At both ends of a beam's flank, something must keep a guide rail and its holding strip from creeping out, and meet the cart when it is pushed too far by hand.

- Beam's flank: a slot 8 mm wide with lips 4.5 mm thick, 12.25 mm deep, for M8 slot nuts. The rail's centre lies on the slot's centre line, 7 mm off the flank; the rail is 14 mm in diameter.
- Space along the slot between strip and end housing: 54 mm at one end of the beam, 57 mm at the other, where it takes up the scatter in the strip's length.
- The cart's end face reaches from 3 to 61 mm off the flank. Its opening for the rail extends 11 mm outward, up and down from the rail's centre. An 8 mm rubber pad, bonded to this part, meets the face beside the opening.
- Push along the rail: 700 N.
- 40 a year, for a dry hall.

The push runs along the slot, so a block clamped over it is enough. It is milled from 6061-T6 bar and anodised black; 40 a year don't justify an extrusion of its own.

It is 54 mm long, which fills the shorter space: there the block backs onto the housing. At the other end it slides up to the strip and leaves the 3 mm spare behind it. It stands 21 mm off the flank and is 30 mm high, so it covers the rail's end, which reaches 14 mm. It also extends 3 mm past the cart's opening on the outside and 4 mm below, where the pad meets the cart.

One M8 screw in the middle holds it. At 8 kN its friction is 8 x 0.15 = 1.2 kN, above the 700 N push. A rib 7.8 mm wide and 3 mm deep enters the slot and stops the block turning on its single screw. The head is sunk in a 12 mm deep counterbore.

The model, in FreeCAD:

```python
"""Rail stop. Lies with z = 0 on the beam's flank, x along the rail."""

import FreeCAD as App
import Part
from FreeCAD import Vector

RIB_W, RIB_H = 7.8, 3  # a rib that keys a piece into a slot
CLEAR = {4: 4.5, 5: 5.5, 6: 6.6, 8: 9, 10: 11}  # clearance holes
SINK = {5: 9.5, 6: 11, 8: 14, 10: 17}  # counterbores for cap screws
BREAK = 0.5  # chamfer round the outer face
STOP_L = 54
STOP_T = 21
STOP_H = 30
STOP_R = 2
STOP_SINK = 12

stop = Part.makeBox(STOP_L, STOP_H, STOP_T, Vector(-STOP_L / 2, -STOP_H / 2, 0))
corners = [e for e in stop.Edges if abs(e.CenterOfMass.z - STOP_T / 2) < 0.01]
stop = stop.makeFillet(STOP_R, corners)
outer = max(stop.Faces, key=lambda f: f.CenterOfMass.z)
stop = stop.makeChamfer(BREAK, outer.Edges)

rib = Part.makeBox(STOP_L, RIB_W, RIB_H, Vector(-STOP_L / 2, -RIB_W / 2, -RIB_H))
stop = stop.fuse(rib).removeSplitter()

hole = Part.makeCylinder(CLEAR[8] / 2, STOP_T + RIB_H + 2, Vector(0, 0, -RIB_H - 1))
sink = Part.makeCylinder(SINK[8] / 2, STOP_SINK + 1, Vector(0, 0, STOP_T - STOP_SINK))
stop = stop.cut(hole).cut(sink)

result = stop
Part.show(result)
```
